A robot's box rises from its base on a lift, hidden by a loose sleeve. This part hangs under the box, closes the gap round the sleeve's top, and picks the sleeve up on the way.

Datum: the lower ends of four M4 posts under the box, at x ±169.5, y ±120; z up.

- Sleeve: moulded in PP, 324 x 384 mm, corners of 20 mm, 0.7 kg. An outward flange, 8 mm wide, rings its top, with 11 mm notches that clear the posts. It slides freely until the part meets the flange.
- The box's underside has a recess, 378 x 444 mm with corners of 39 mm. Its mouth lies at z 56 in front and 23 behind, and no gap may show there.
- The base has a matching well, 382 x 448 mm, with its floor at z −15. The part sinks into it.
- A capacitive tape, 20 mm wide, must sense a hand under or beside the part from within.
- Wiped wet. 1,000 a year.

The tape has to sense through the wall, which rules out metal. The load is only the 0.7 kg sleeve, so the part is moulded in ABS with 3 mm walls.

It is an open tray, 377 x 443 mm at the top. Its floor lies against the posts' ends, with a 4.5 mm hole at each. The walls rise to z 74, 18 mm past the recess's front mouth, so the upper edge is always hidden and can carry the gates. They lean in 0.6° downward, which frees them from the mould and widens the clearance in the base's well.

The opening in the floor is 326 x 386 mm. It leaves 1 mm a side round the sleeve's top and catches 7 mm of the flange. Sleeve and opening may each stray by 0.5 mm in length, as mouldings of this size do. With 0.3 mm a side, the sleeve could be 0.4 mm too long for the opening and jam; with 1 mm a side, at least 1 mm of the 2 mm in length stays free.

The lower outside edge, which comes down first on a hand, is rounded 11 mm. The inner face stays plain, so the tape sticks to it all round. The floor's underside stops 12 mm above the well's.

CAD program (CadQuery, mm):

```python
"""Collar. Here z counts from the ground: the posts' lower ends, the brief's datum, lie at z = 311."""

import cadquery as cq

WALL = 3
DRAFT = 0.6
CORNER_X = 150
CORNER_Y = 183
CLEAR = {3: 3.4, 4: 4.5, 5: 5.5, 6: 6.6}  # clearance holes by screw size
SLEEVE_W, SLEEVE_L, SLEEVE_R = 324, 384, 20
SLEEVE_PLAY = 1  # on each side, for the scatter of both mouldings
COLLAR_R, COLLAR_Z, COLLAR_EDGE_R = 38.5, 308, 11
COLLAR_TOP = 385
COLLAR_POSTS = [(x, y) for x in (-169.5, 169.5) for y in (-120, 120)]


def outline(w, h, r):
    """A rectangle with corners r."""
    return cq.Sketch().rect(w, h).vertices().fillet(r)


def hull(r, z0, z1, lean=DRAFT, edge=0):
    """A drafted block on the body's plan, with corners r about the body's corner centres at z0,
    whose sides lean in toward its rounded lower end z1."""
    return (
        cq.Workplane("XY", origin=(0, 0, z0))
        .placeSketch(outline(2 * (CORNER_X + r), 2 * (CORNER_Y + r), r))
        .extrude(z1 - z0, taper=lean)
        .faces("<Z")
        .edges()
        .fillet(edge)
    )


def collar_body(inset=0):
    return hull(COLLAR_R - inset, COLLAR_TOP + bool(inset), COLLAR_Z + inset, edge=COLLAR_EDGE_R - inset)


floor = cq.Workplane("XY", origin=(0, 0, COLLAR_Z - 1))
sleeve = floor.placeSketch(
    outline(SLEEVE_W + 2 * SLEEVE_PLAY, SLEEVE_L + 2 * SLEEVE_PLAY, SLEEVE_R + SLEEVE_PLAY)
).extrude(6)
holes = floor.pushPoints(COLLAR_POSTS).circle(CLEAR[4] / 2).extrude(6)

result = collar_body().cut(collar_body(WALL)).cut(sleeve).cut(holes)
```
